In each pole of a 40 A contactor, two fixed conductors run from the break to the wire terminals. Distances are outward from the pole's centre.
- Contact tip: 7 x 7 x 1.5 mm, brazed on at 11.5.
- It lies on a plastic shelf in a channel 11 wide, held by one 2.9 mm tapping screw at 23.5.
- Wire clamp: in a pocket from 30.6 to 42.4, with an opening 9.2 wide that the conductor passes through. An M6 screw at 36.5 presses on its front, and the wire is squeezed against its back.
- Beyond the pocket the shelf is split by a wire entry 9.1 wide.
- A guard stands across the channel at 44.5.
- It goes in from the outer end, through the clamp, and must bear a fitter's push on the screwdriver.
- Wire pull 135 N; at most 3.5 A/mm².
- 1,200,000 a year.

Copper strip 2.5 mm thick, blanked in a die, carries the current in a plain flat shape. It is 8.2 mm wide, so it passes the 9.2 mm clamp. That gives 40 / 20.5 = 2 A/mm², and 40 / (5 x 2.5) = 3.2 A/mm² beside the 3.2 mm screw hole, the narrowest section.

The strip runs from 7.5 to 44.3 mm, just inside the guard. Its last 2 mm widen to a head of 10.6 mm. Without the head, the 8.2 mm strip would drop into the 9.1 mm wire entry when someone leans on the screwdriver. With it, the strip rests on the shelf on both sides of the clamp's pocket. The head is wider than the clamp's opening, which is no trouble because the tip end goes in first.

The tapping screw keeps the strip in place against the wire's pull. Silver plating follows once the tip is brazed on.

The part in CadQuery (millimetres):

```python
"""Fixed contact. Its head rests on the housing beyond the cage and bears the screwdriver's push"""

import cadquery as cq

STRIP_W, STRIP_T, STRIP_Y, STRIP_SCREW, STRIP_HEAD = 8.2, 2.5, (7.5, 44.3), 23.5, (10.6, 2)


def pad(width, y, r):
    """A rectangular pad between two limits along y, with rounded corners."""
    return (
        cq.Workplane("XY")
        .center(0, sum(y) / 2)
        .rect(width, y[1] - y[0])
        .extrude(STRIP_T)
        .edges("|Z")
        .fillet(r)
    )


strip = pad(STRIP_W, STRIP_Y, r=1)
head = pad(STRIP_HEAD[0], (STRIP_Y[1] - STRIP_HEAD[1], STRIP_Y[1]), r=0.5)

contact = (
    strip.union(head)
    .faces(">Z")
    .workplane(origin=(0, STRIP_SCREW, STRIP_T))
    .hole(3.2)
)

result = contact
```
